Under the tip of the wearer's shoe, the steel sole plate of an exoskeleton's foot needs a grippy cover. Coordinates start below the ankle joint, x inboard and y to the heel. The plate's edge at the toe is a smooth curve through (42, -170), (66, -213), (98, -228), (129, -213) and (150, -170). A pressure film covers the plate from y = -194 to the heel, and an insole on it begins at y = -195.5, with its top 3.5 mm above the plate; nothing may stand higher than that, or the shoe will catch. At toe-off the whole 981 N of a heavy wearer can roll over this piece. It gets wet and is wiped with disinfectant. One set of feet takes two, so 100 a year, for left and right alike.

Where the film stops, the shoe's tip would stand on bare steel. I cover it with 3 mm rubber sheet, glued straight to the plate. That leaves its top 0.5 mm below the insole, so a shoe sliding forward meets no raised edge; sliding back, it meets only 0.5 mm of the insole's.

The outline is the plate's own curve, cut off straight at y = -196.5. That keeps 1 mm clear of the insole and 2.5 mm clear of the film, so toe-off drags on the steel and not on the sensor's edge.

The piece is about 31 mm long and covers some 19 cm². Even the full 981 N presses it with only 0.5 MPa.

With a flat sheet and square edges, the same blank serves both feet; it is simply turned over. A cutting die or knife makes it, and no mould is needed.

The part in CadQuery (millimetres):

```python
"""Toe cap, drawn for the right foot: x and y count from below the ankle joint, and z = 0 is the middle of the sheet's thickness, 1.5 above the plate."""

import cadquery as cq

INSOLE_T = 3
SOLE_OFFSET, TOE_CAP_Y = 95, -196
SOLE_POINTS = [(-56, 0), (-57, -56), (-61, -116), (-53, -170), (-29, -213), (3, -228), (34, -213), (55, -170), (62, -116), (59, -56), (56, 0), (52, 48), (34, 84), (0, 97), (-34, 84), (-52, 48)]
FAR = 3000


def sole_outline():
    return (
        cq.Workplane("XY", origin=(SOLE_OFFSET, 0, -INSOLE_T / 2))
        .spline(SOLE_POINTS, periodic=True, makeWire=True)
    )


def make_toe_cap():
    toe_end = cq.Workplane("XY").box(FAR, FAR, FAR).translate((0, TOE_CAP_Y - 0.5 - FAR / 2, 0))
    return sole_outline().extrude(INSOLE_T).intersect(toe_end)


result = make_toe_cap()
```
